Six motor drives at one end of an electric vehicle need a common mount that also takes up their heat. Origin at the mount's centre, x across, y along, in mm.
- Two large drives, 150 wide and 236 long over their ears, at x ±305. M4 screws at y ±110.
- Four small drives, 70 wide and 196 long, at x ±45 and ±135. M4 screws at y ±90.
- A link plugs across all six, so they must stand at one level.
- The mount lies on a steel floor with M5 threads at (±205, ±110).
- Heat: up to 250 W for two minutes on a ramp, nearly all from the two large drives, which drive the wheels; little on average. No fan, no airflow.
- Drives are exchanged singly, from above.
- 60 a year.

The heat comes in short bursts, so the mount should soak it up and pass it on to the floor. An aluminium plate of 800 × 260 × 6.35 mm weighs 3.5 kg and stores 3.2 kJ/K. 250 W for 120 s is 30 kJ, a mean rise of about 9 K even if none of it reaches the floor. Under the two large drives, where the heat enters, the plate gets warmer than that: if all of it stayed in the outer 170 mm at each end, which together store 1.36 kJ/K, they would rise by about 22 K. Fins would do little without airflow.

One flat plate also puts all six drives at one level for the link. The outline leaves 20 mm beside the outer drives and 12 mm beyond their ears.

5052 is laser-cut, with 8 mm corners. The M4 threads are in the plate itself, 6.35 mm deep, so a drive can be changed from above without reaching any nut. Four 5.5 mm holes take the M5 screws into the floor, which press the plate onto the steel.

The model, in CadQuery:

```python
"""Heat plate."""

import cadquery as cq

T6 = 6.35
CLEAR = {3: 3.4, 4: 4.5, 5: 5.5, 6: 6.6, 8: 9, 10: 11, 12: 13.5, 16: 17.5}  # clearance holes, ISO 273
SIDES = (-1, 1)
EAR = (18, 2)
HEAT_PLATE = (800, 260)
HEAT_PLATE_SCREWS = (410, 220)
TWIN_DRIVE, TWIN_DRIVE_X, SERVO_DRIVE, SERVO_DRIVE_X = (200, 150, 60), 305, (160, 70, 60), (45, 135)

DRIVES_AT = [(s * TWIN_DRIVE_X, TWIN_DRIVE) for s in SIDES] + [(s * x, SERVO_DRIVE) for x in SERVO_DRIVE_X for s in SIDES]


def ear_holes(size, at=(0, 0), across=False):
    """The two screw holes of a cased device."""
    reach = size[0] / 2 + EAR[0] - 8
    return [(at[0] + s * reach * (not across), at[1] + s * reach * across) for s in SIDES]


def make_heat_plate():
    return (
        cq.Workplane("XY")
        .box(*HEAT_PLATE, T6, centered=(True, True, False))
        .edges("|Z")
        .fillet(8)
        .faces(">Z")
        .workplane(origin=(0, 0, T6))
        .rarray(*HEAT_PLATE_SCREWS, 2, 2)
        .hole(CLEAR[5])
        .faces(">Z")
        .workplane(origin=(0, 0, T6))
        .pushPoints([p for x, size in DRIVES_AT for p in ear_holes(size, (x, 0), True)])
        .hole(4)
    )


result = make_heat_plate()
```
